The upper end of a robot's telescopic tool shaft is a stainless tube, 20 mm outside and 18 mm inside. It has to be joined, so that it can be taken off again, to an adapter under a universal joint. Your part is the tube's end.

Take the adapter's lower face as zero. The adapter is 38 mm in diameter and 7 mm thick there. A pilot of 17.96 mm stands 2 mm down from it. Four M4 threads lie on a 29 mm circle, with a 3 mm dowel hole on the same circle, midway between two of them. From the pilot hangs a screw head, 13 mm in diameter and 8 mm high. The screws must go in from the tube's side.

The joint passes up to 31 N m and must come back to the same angle after service. 150 a year; hosed daily.

Three things meet here: a thin tube, a bolted face and a screw head in the way. A flanged plug turned from stainless 304 joins them, and it is welded to the tube.

A 14 mm bore runs right through, so the 13 mm screw head hangs free inside. Below the flange a neck of 20 mm carries on the tube's outside for 5 mm. In torsion, 31 N m over its 1190 mm³ is 26 MPa. A 17.75 mm spigot, 3 mm long, centres the plug in the tube.

The neck's other use is room. The M4 heads sit under the flange, 1 mm clear of the neck, and a key reaches them from below, beside the tube. The flange is 38 mm across, like the adapter, and 5 mm thick, so a 10 mm screw has 5 mm of thread. An 18 mm recess, 2.5 mm deep, fits the pilot. A dowel pressed into a 2.97 mm hole restores the angle.

CAD program (CadQuery, mm):

```python
"""Top plug. z = 0 is the tube's end; the adapter's lower face, the brief's zero, lies at z = 10."""

import math
import cadquery as cq

DIAGONALS = (45, 135, 225, 315)
CLEAR = {4: 4.5, 5: 5.5, 6: 6.6, 8: 9}
CHAMFER = 0.5
SPIGOT_L, SPIGOT_PLAY = 3, 0.25
DOWEL_PRESS = 0.03
FORK_SPIGOT = 14
FORK_DOWEL = 3
COUPLING_D, COUPLING_CIRCLE, COUPLING_PILOT, COUPLING_PILOT_L = 38, 29, 18, 2  # the bolted joint between the adapter and the tube
TOP_PLUG_H, TOP_PLUG_T = 10, 5
CENTRE_D = 20
TUBE_WALL = 1


def polar(r, angle):
    return r * math.cos(math.radians(angle)), r * math.sin(math.radians(angle))


COUPLING_BORE_L = COUPLING_PILOT_L + CHAMFER
COUPLING_SCREWS, COUPLING_DOWEL_AT = [polar(COUPLING_CIRCLE / 2, a) for a in DIAGONALS], (0, COUPLING_CIRCLE / 2)

r, neck, spigot, under = COUPLING_D / 2, CENTRE_D / 2, (CENTRE_D - SPIGOT_PLAY) / 2 - TUBE_WALL, TOP_PLUG_H - TOP_PLUG_T
pilot, pilot_floor = COUPLING_PILOT / 2, TOP_PLUG_H - COUPLING_BORE_L

plug = (
    cq.Workplane("XZ")
    .polyline([
        (FORK_SPIGOT / 2, -SPIGOT_L), (spigot - CHAMFER, -SPIGOT_L), (spigot, CHAMFER - SPIGOT_L), (spigot, 0), (neck, 0),
        (neck, under), (r - CHAMFER, under), (r, under + CHAMFER), (r, TOP_PLUG_H),
        (pilot + CHAMFER, TOP_PLUG_H), (pilot, TOP_PLUG_H - CHAMFER), (pilot, pilot_floor), (FORK_SPIGOT / 2, pilot_floor),
    ])
    .close()
    .revolve(360, (0, 0, 0), (0, 1, 0))
    .copyWorkplane(cq.Workplane("XY", origin=(0, 0, TOP_PLUG_H)))
    .pushPoints(COUPLING_SCREWS)
    .hole(CLEAR[4])
    .pushPoints([COUPLING_DOWEL_AT])
    .hole(FORK_DOWEL - DOWEL_PRESS)
)

result = plug
```
